Where the coils of a small two-phase motor leave the iron, one phase passes under the arches of the other, and an insulator must part them. Heights count from the iron's end face and angles from the middle of an arch group: six legs of the lower phase, 8 mm wide, stand at 7.5, 22.5 and 37.5° to each side and turn outward with their tops at 11.5 mm, while the arches above begin at 12.5 mm. The arches cover radii from 38 to 52.5 mm, and come down in legs, also 8 mm wide, at 52.5° to each side. Up to 450 V stands between the phases, and the windings may reach 130 °C. With two such places at each end of the motor, 120,000 pieces are used a year.

Only 1 mm is free between the two phases, so the barrier is a flat piece of 0.25 mm polyester film. It keeps the enamel of one phase off the other where up to 450 V stands between them, and it bears 130 °C.

It is a sector of a ring from 38 to 52.5 mm radius, the full depth of the arches above it. It spans 87°. The outermost of the six legs below stands at 37.5° and is 8 mm wide, which at the inner radius adds 6°, so 43.5° to each side just covers it. The upper phase's own legs begin at 46.5°, which leaves about 2 mm at the inner edge for them to pass the film, as it is laid on the lower phase before the upper one is wound.

The corners have a radius of 2 mm, so that they do not scrape the enamel on the way in. The sector is cut from a strip on a steel-rule die, and the varnish that soaks the windings holds it.

The part in build123d (millimetres):

```python
"""Phase barrier. Film sector between the lower phase's legs and the upper phase's arches.
Origin on the motor axis, level with the film's underside, which lies 11.5 mm above the iron; the sector starts on +X, so the middle of the arch group is at 43.5 degrees."""

from build123d import *

SLOT_R = (37.2, 50.5)
LINER = 0.25
WEDGE = (4.6, 0.8)
TIER_R = 52.5
COIL_KNEE = 11.5
INNER_TIER = (SLOT_R[0] + WEDGE[1], TIER_R, COIL_KNEE + 1)
BARRIER_SPAN = 87

inner, outer, _ = INNER_TIER
with BuildPart() as barrier:
    with BuildSketch(Plane.XZ):
        with Locations((inner, 0)):
            Rectangle(outer - inner, LINER, align=Align.MIN)
    revolve(axis=Axis.Z, revolution_arc=BARRIER_SPAN)
    fillet(barrier.edges().filter_by(Axis.Z), 2)

result = barrier.part
```
